Under the survey drone's belly is a removable cover, and it needs something inside the fuselage to close against. Please design that piece.

Take the cover's front edge as datum, and the level plane on which it rests. The cover is 160 mm long. Two M3 screws on its centre line, 8 and 149 mm back, reach 4 mm past the plane into your part. They are undone whenever the camera is changed, so the threads must last.

The camera leaves through here on its carrier, which is 76 mm wide, 120 mm long and centred 80 mm back. The fuselage is 130 to 140 mm wide inside at this plane and curves in toward the keel; its wall is 1.4 mm of formed plastic.

Air loads on the cover are about 10 N. The bay is open round the lens, so no seal is wanted. One per aircraft, 60 a year.

The cover needs a flat ledge all round, whose outer edge follows a curved hull, with two strong threads. That shape has no simple blank, so I sinter it in PA12 and bond it in.

The ledge is 4 mm thick and runs 4 mm past the cover at each end. It also backs the long edges of the fuselage's opening; the end edges curve down to the keel, up to 23 mm below the plane, and stay unbacked. Its sides are trimmed to the hull's inner surface, less room for glue.

The opening is 122 x 100 mm. That passes the 120 mm carrier with 1 mm at each end and 12 mm at each side, so the camera comes out straight down.

Threads cut in nylon would wear, so each screw gets a heat-set M3 insert. It sits in a 10 mm boss that stands 10 mm deep, in a blind hole with a 1.5 mm floor. With only 10 N on the cover, two screws are plenty.

The model, in CadQuery:

```python
"""Camera sill.

The origin is the middle of the cover's front edge, on the plane where the cover rests. y runs aft and z points down, out of the belly,
so the sill lies at negative z. HULL and the hatch's front and rear are in the fuselage's own frame, where z points up.
"""

import math
import cadquery as cq

SEAM = 0.09  # half of a glued seam between formed shells
HULL = [(-290, 36, -21, -79, -50), (-200, 67, 8, -124, -50), (-100, 88, 31, -153, -50), (0, 91, 44, -162, -50), (110, 92, 47, -163, -50),
        (230, 94, 44, -159, -46), (330, 89, 37, -148, -42), (450, 71, 25, -124, -38), (570, 50, 11, -97, -36), (680, 31, -2, -75, -35),
        (780, 18, -10, -64, -35), (862, 11, -14, -58, -35)]  # y, half width, top, bottom, widest line
HULL_FULLNESS, HULL_DRAFT = 3, 0.035
HULL_WALL = 1.4
FRAME_INSET = HULL_WALL + 2 * SEAM
HATCH_BOSS = (10, 10)
SILL_T = 4
INSERT_D = 4


def steps(a, b, count):
    return [a + (b - a) * k / count for k in range(count + 1)]


def faired(rows):
    """The natural cubic through rows, as a function of their first column."""
    at = [r[0] for r in rows]
    bend = [[0.0] * len(rows[0]) for _ in rows]
    for _ in range(40):
        for i in range(1, len(rows) - 1):
            a, b = at[i] - at[i - 1], at[i + 1] - at[i]
            bend[i] = [(6 * ((n - v) / b - (v - p) / a) - a * bp - b * bn) / (2 * (a + b))
                       for p, v, n, bp, bn in zip(rows[i - 1], rows[i], rows[i + 1], bend[i - 1], bend[i + 1])]

    def row(y):
        i = sum(y > knot for knot in at[1:-1])
        h = at[i + 1] - at[i]
        t = (y - at[i]) / h
        return [(1 - t) * p + t * n + h * h / 6 * (((1 - t) ** 3 - 1 + t) * bp + (t ** 3 - t) * bn)
                for p, n, bp, bn in zip(rows[i], rows[i + 1], bend[i], bend[i + 1])][1:]
    return row


hull_row = faired(HULL)


def hull_point(y, angle):
    half, top, bottom, widest = hull_row(y)
    c, s = math.cos(angle), math.sin(angle)
    r = (abs(c) ** HULL_FULLNESS + abs(s) ** HULL_FULLNESS) ** (-1 / HULL_FULLNESS)
    return cq.Vector(half * r * c, y, widest + r * s * ((top - widest if s > 0 else widest - bottom) - HULL_DRAFT * half * r * c))


def hull_line(y, inset=0):
    """The right half of a section, from the top to the keel."""
    line = []
    for angle in steps(math.pi / 2, -math.pi / 2, 18):
        along = (hull_point(y, angle + 1e-4) - hull_point(y, angle - 1e-4)).normalized()
        out = cq.Vector(along.z, 0, -along.x)
        slope = (hull_point(y + 0.5, angle) - hull_point(y - 0.5, angle)).dot(out)
        p = hull_point(y, angle) - out * (inset * math.hypot(1, slope))
        line.append((p.x, y, p.z))
    return [(0, *line[0][1:]), *line[1:-1], (0, *line[-1][1:])]


def hull_stations(front, rear):
    return steps(front, rear, max(3, round((rear - front) / 35)))


def curve(points):
    return cq.Edge.makeSpline([cq.Vector(*p) for p in points], parameters=list(range(len(points))))


def hull_section(y, inset=0):
    line = hull_line(y, inset)
    return cq.Wire.assembleEdges([curve(line), curve([(-x, y, z) for x, y, z in line[::-1]])])


def hull(front, rear, inset=0):
    return cq.Solid.makeLoft([hull_section(y, inset) for y in hull_stations(front, rear)])


# The hatch: a cover and its opening; lengths run along the sill from the front edge.
hatch_front, hatch_rear = (92, -140), (252, -140)
opening = (19, 141, 50)  # from, to, half width
screws = (8, 149)  # on the centre line: how far along

length = math.dist(hatch_front, hatch_rear)
boss, depth = HATCH_BOSS

hatch_hull = (
    cq.Workplane(obj=hull(hatch_front[0] - 20, hatch_rear[0] + 20, FRAME_INSET))
    .translate((0, -hatch_front[0], -hatch_front[1]))
    .rotate((0, 0, 0), (0, 1, 0), 180)
)

front, rear, wide = opening
hole = (
    cq.Workplane("XY", origin=(0, (front + rear) / 2, 0))
    .rect(2 * wide, rear - front)
    .extrude(-depth)
    .edges("|Z")
    .fillet(3)
)

screw_points = [(0, y) for y in screws]
bosses = cq.Workplane("XY").pushPoints(screw_points).circle(boss / 2).extrude(-depth)
bores = cq.Workplane("XY").pushPoints(screw_points).circle(INSERT_D / 2).extrude(1.5 - depth)

sill = (
    cq.Workplane("XY", origin=(0, length / 2, 0))
    .rect(240, length + 8)
    .extrude(-SILL_T)
    .intersect(hatch_hull)
    .cut(hole)
    .union(bosses)
    .cut(bores)
)

result = sill
```
